The rim round a pool's curved end is made of straight pieces, each spanning two columns 1,158.8 mm apart. This is that piece.

Datum: the line between the columns, at its middle, with y outward. The wall's top edge starts on this line at the columns and bows out to 92 mm at mid-span; it has to be covered. The plates on the columns have 4 mm pilot holes at x = ±521.8, y = 4.0; ±502.8, 10.2; ±533.8, 92.6; and ±518.9, 92.2. The next piece turns away by up to 36° at each column. A cap 220 mm wide hides the joint and hooks under this piece's inner edge, 32.5 mm below the top.

A seated adult puts 750 N on mid-span. Wet skin and hands touch every edge. 60,000 a year.

Covering a wall that wanders from 0 to 92 mm takes width, so the section runs from 35 mm inside the line to 130 mm outside, 165 mm in all. The length is 1,095 mm. Square ends then clear each other at the 36° turn, and the wedge between them stays within the cap.

I use 1 mm galvanised steel, grade S350GD, roll-formed and painted white. Flat sheet would fold under a sitter, so the edges do the carrying: the inner one turns down 32 mm and the outer one 49 mm, with a small bead along the top. With the ends taken as hinged at the screws, and both edges sinking alike, I estimate 137 MPa in the outer lip. But an open section twists easily, and a sitter at the middle of its width puts about half the weight on each edge. The inner edge with its half of the top (I = 12,800 mm⁴, lip 25.4 mm from the axis) then takes 375 N × 1,044 mm / 4 = 98 N·m, or about 195 MPa. In a soft steel with a yield of 140, the inner lip would be 39% over yield. That is why I choose S350GD: its yield is at least 350 MPa, and the lip reaches 56% of that. It springs back more than soft steel, so the rolls must overbend it further. The ledge still needs a load test.

Both lips are returned, 8 mm inside and 10 mm outside, so no raw edge points at a hand. The inner return also gives the cap its hook. Four 5.5 mm holes at each end match the pilots.

CAD program (CadQuery, mm):

```python
"""Long ledge, of galvanised S350GD, drawn upside down: z runs down from its top face, and x runs from one end, not from mid-span."""

import math
import cadquery as cq

RADIUS = 1875
STEP = 36  # degrees from upright to upright
CHORD = 2 * RADIUS * math.sin(math.radians(STEP / 2))
TAP_CLEAR = 5.5
LEDGE_SCREWS = [(56, -14), (76, -14), (72, 74), (86, 69)]  # from a column, x along the wall there and y outward; a pair at each edge, so that the rim holds the ends of the oval pool's straight sides in
LEDGE_T, LEDGE_IN, LEDGE_OUT = 1, -35, 130
LONG_LEDGE = 1095
LEDGE_SECTION = [(LEDGE_IN + 8, 32), (LEDGE_IN, 32), (LEDGE_IN, 0, 10), (40, 0), (43, -1), (48, -1), (51, 0), (103, 0), (105.5, 2.5),
                 (LEDGE_OUT - 4, 2.5, 17), (LEDGE_OUT - 4, 40), (LEDGE_OUT, 44), (LEDGE_OUT, 49), (LEDGE_OUT - 10, 49)]


def corners(section, t):
    """Each bend of a sheet section: the start, middle and end of its arc, on the drawn side and on the side t to the left."""
    points = [cq.Vector(*p[:2]) for p in section]
    ways = [(b - a).normalized() for a, b in zip(points, points[1:])]
    bends = []
    for p, point, a, b in zip(section[1:], points[1:], ways, ways[1:]):
        turn = math.atan2(a.cross(b).z, a.dot(b))
        r = (p[2] if len(p) > 2 else t) + t * (turn > 0)  # the inside radius is given
        reach = r * math.tan(abs(turn) / 2)
        rise = r * (1 / math.cos(turn / 2) - 1)
        arc = [point - a * reach, point + (b - a).normalized() * rise, point + b * reach]
        along = [a, (a + b).normalized(), b]
        bends.append((arc, [q + cq.Vector(-d.y, d.x) * t for q, d in zip(arc, along)]))
    return bends


def folded(section, t):
    """The cross-section of a sheet that is folded through these corners."""
    bends = corners(section, t)
    first, second, before, last = [cq.Vector(*section[i][:2]) for i in (0, 1, -2, -1)]
    way = (last - before).normalized()
    last_in = last + cq.Vector(-way.y, way.x) * t
    way = (second - first).normalized()
    first_in = first + cq.Vector(-way.y, way.x) * t

    sketch = cq.Workplane("YZ").moveTo(first.x, first.y)
    for (start, middle, end), _ in bends:
        sketch = sketch.lineTo(start.x, start.y).threePointArc(middle, end)
    sketch = sketch.lineTo(last.x, last.y).lineTo(last_in.x, last_in.y)
    for _, (start, middle, end) in reversed(bends):
        sketch = sketch.lineTo(end.x, end.y).threePointArc(middle, start)
    return sketch.lineTo(first_in.x, first_in.y).close()


def rolled(section, t, length, face_holes):
    """A roll-formed length along x, with holes (x, y) in its face."""
    holes = cq.Workplane("XY").pushPoints(face_holes).circle(TAP_CLEAR / 2).extrude(2 * t, both=True)
    return folded(section, t).extrude(length).cut(holes)


def ledge(length, span, turn):
    c, s = math.cos(math.radians(turn)), math.sin(math.radians(turn))
    screws = [(x * c - y * s, x * s + y * c) for x, y in LEDGE_SCREWS]
    return LEDGE_SECTION, LEDGE_T, length, [(length / 2 + way * (span / 2 - x), y) for x, y in screws for way in (-1, 1)]


CURVE_LEDGE = ledge(LONG_LEDGE, CHORD, STEP / 2)

result = rolled(*CURVE_LEDGE)
```
